- Job: gives a chain-tensioning screw something to push from.
- Datum: the end edge of a steel plate 15 mm thick, and that plate's outer face.
- The screw is M8. It runs parallel to the face, 5 mm outside it, and presses on the sleeve of a sprocket that slides along the face; as first set, the sleeve is 24 mm in from the edge. A thin lock nut sits on the screw's head side.
- Load: the chain pushes the screw back with up to 1.6 kN.
- The chain runs past 23 mm above the screw's axis.
- The screw is turned a few times a year, as the chain wears, and must hold its setting between.
- Dusty hall; the frame is coated with this piece on it.
- Yearly need: 80.

The screw's axis lies just outside the plate, so the thread can't be cut in the plate's own edge. A small tab welded across the edge carries it: 32 x 24 mm, laser-cut from 8 mm S235.

Of the 32 mm, 15 cover the plate's edge and take the weld; the other 17 stand out past the face, with the thread 5 mm along. That short overhang keeps bending low: 1.6 kN x 5 mm = 8 N m, or 31 MPa on a 24 x 8 mm section. It also leaves 8 mm of steel beyond the thread. The push pulls the tab off the edge, against a weld that runs above, below and along the inner side. The corner under the overhang stays free of weld, since the screw passes 1 mm from the plate's face.

Eight millimetres is one diameter of M8 thread, enough for this push, and the lock nut bears on the flat outside. The height of 24 mm puts the top 12 mm above the screw, which leaves 11 mm to the chain. The thread is drilled and tapped in a jig before welding, while the tab is still easy to hold. A plug screwed into it keeps out spatter and paint until the frame is coated.

The model, in FreeCAD:

```python
"""Jack lug.

The origin is on the screw's axis, in the face that lies on the plate's edge. x points away from the plate,
whose outer face is at x = -5, and z points along the screw toward its head.
"""

import FreeCAD as App
import Part
from FreeCAD import Vector

FLAT_T = 8
SNUB_FLANGE = (38, 10)
JACK_LUG_W = 32
JACK_LUG_H = 24
APRON_T = 15

width = JACK_LUG_W
length = JACK_LUG_H
thickness = FLAT_T
corner = 2
tap_d = 8
centre = Vector(JACK_LUG_W / 2 - APRON_T - SNUB_FLANGE[1] / 2, 0, 0)

part = Part.makeBox(width, length, thickness, centre - Vector(width / 2, length / 2, 0))
upright_edges = [e for e in part.Edges if e.BoundBox.ZLength > thickness / 2]
part = part.makeFillet(corner, upright_edges)
part = part.cut(Part.makeCylinder(tap_d / 2, thickness + 2, Vector(0, 0, -1)))

result = part
Part.show(result)
```
